The front half of a patrol robot's chassis needs an outer wall from 144 to 352 mm above the ground. It follows the edge of a top plate 644 mm wide, whose front lies 420 mm ahead of mid-length on a 1,798 mm arc, with ends swept back 8.5 degrees and 18 mm corners. It meets the rear wall at mid-length on both flanks. Heights here are from the wall's lower edge, sideways positions from the middle. M18 range sensors look out 91 mm up, at ±110 mm in front and on each flank 40 mm ahead of mid-length. Three laser sensors with 21 mm heads look 18 degrees down, 106 mm up at 0 and ±160 mm, and are fitted from outside into brackets welded to the wall's inside. Lamp cables pass 163 mm up at ±214 mm: a 4 mm and a 3 mm one together on one side, a 3 mm one on the other. A bumper ahead takes knocks; rain and hands reach the wall. Make 100 a year.

With the bumper taking the knocks, the wall carries only sensors, lamps and its own shape. Aluminium sheet of 2 mm does that without rusting, and welds to the top plate and the rear wall.

It is one strip, 208 mm high, laser-cut flat with all its holes, then rolled to a shallow 1,800 mm bow in front and bent over a radius punch in a press brake to a 20 mm outside radius at each corner. Making front and both half flanks in one piece leaves no seam at the corners, only one on each flank.

The holes follow what passes through them. Range sensors get 18.5 mm for their M18 threads and lamp cables 8 mm. The downward sensors get 25 mm, so that a 21 mm head can enter at 18 degrees. Outer edges and these three larger holes are broken by 0.3 mm on both sides, since hands meet them. The range sensors' holes stay square because the sensors cover them. The lamp cables' holes are broken by 0.3 mm on both sides too: no sensor covers them, the cables lie bare against their edges, and square ones would chafe them.

The part in CadQuery (millimetres):

```python
"""Front wall."""

import math
import cadquery as cq

EDGE_BREAK = 0.3  # on cut edges that a hand or a cable meets
RAIL_TOP = 350
HULL_W, HULL_L, HULL_R, HULL_T = 648, 844, 20, 2
BOW, BOW_R = 8.5, 1800  # the ends are swept back by BOW degrees, over a radius of BOW_R
BELLY_Z, BELLY_T = 142, 2
HULL_Z = BELLY_Z + BELLY_T
HULL_H = RAIL_TOP + HULL_T - HULL_Z
LAMP_Z = 307
LAMP_LEAD_X = 214
LAMP_LEAD_HOLE = 8
SONAR_Z, SONAR_X, SONAR_D = 235, 110, 18.5
DROP_X = 160
DROP_Z = 250
DROP_HOLE = 25


def cos(angle):
    return math.cos(math.radians(angle))


def tan(angle):
    return math.tan(math.radians(angle))


def bowed(w, l, corner, sweep, radius):
    """The front half of a plan whose end is swept back from a large radius in the middle."""
    apex = l / 2 + radius * (1 / cos(sweep) - 1)
    side = apex - w / 2 * tan(sweep)
    return (
        cq.Sketch()
        .polygon([(-w / 2, 0), (-w / 2, -side), (0, -apex), (w / 2, -side), (w / 2, 0), (-w / 2, 0)])
        .vertices("not (<Y or >Y)")
        .fillet(corner)
        .reset()
        .vertices("<Y")
        .fillet(radius)
        .reset()
    )


def hull(out=0):
    plan = bowed(HULL_W + 2 * out, HULL_L + 2 * out, HULL_R + out, BOW, BOW_R + out)
    return cq.Workplane("XY").placeSketch(plan).extrude(HULL_H)


def bore_on_bow(d, x, z):
    """A cutter square to the outside of the front wall."""
    centre = BOW_R - HULL_L / 2
    return (
        cq.Workplane("XZ", origin=(0, -HULL_L / 2, z - HULL_Z))
        .circle(d / 2)
        .extrude(4, both=True)
        .rotate((0, centre, 0), (0, centre, 1), math.degrees(math.asin(x / BOW_R)))
    )


part = hull().cut(hull(-HULL_T))
part = part.faces("<Z or >Z or >Y").edges("not |X").chamfer(EDGE_BREAK)

for x in (-LAMP_LEAD_X, LAMP_LEAD_X):
    part = part.cut(bore_on_bow(LAMP_LEAD_HOLE, x, LAMP_Z))
for x in (-DROP_X, 0, DROP_X):
    part = part.cut(bore_on_bow(DROP_HOLE, x, DROP_Z))
part = part.edges().filter(lambda edge: edge.IsClosed()).chamfer(EDGE_BREAK)

# Round holes of SONAR_D, which the sensors cover, stay square.
for x in (-SONAR_X, SONAR_X):
    part = part.cut(bore_on_bow(SONAR_D, x, SONAR_Z))
side_sonars = (
    cq.Workplane("YZ", origin=(0, -40, SONAR_Z - HULL_Z))
    .circle(SONAR_D / 2)
    .extrude(HULL_W / 2 + 4, both=True)
)

result = part.cut(side_sonars)
```
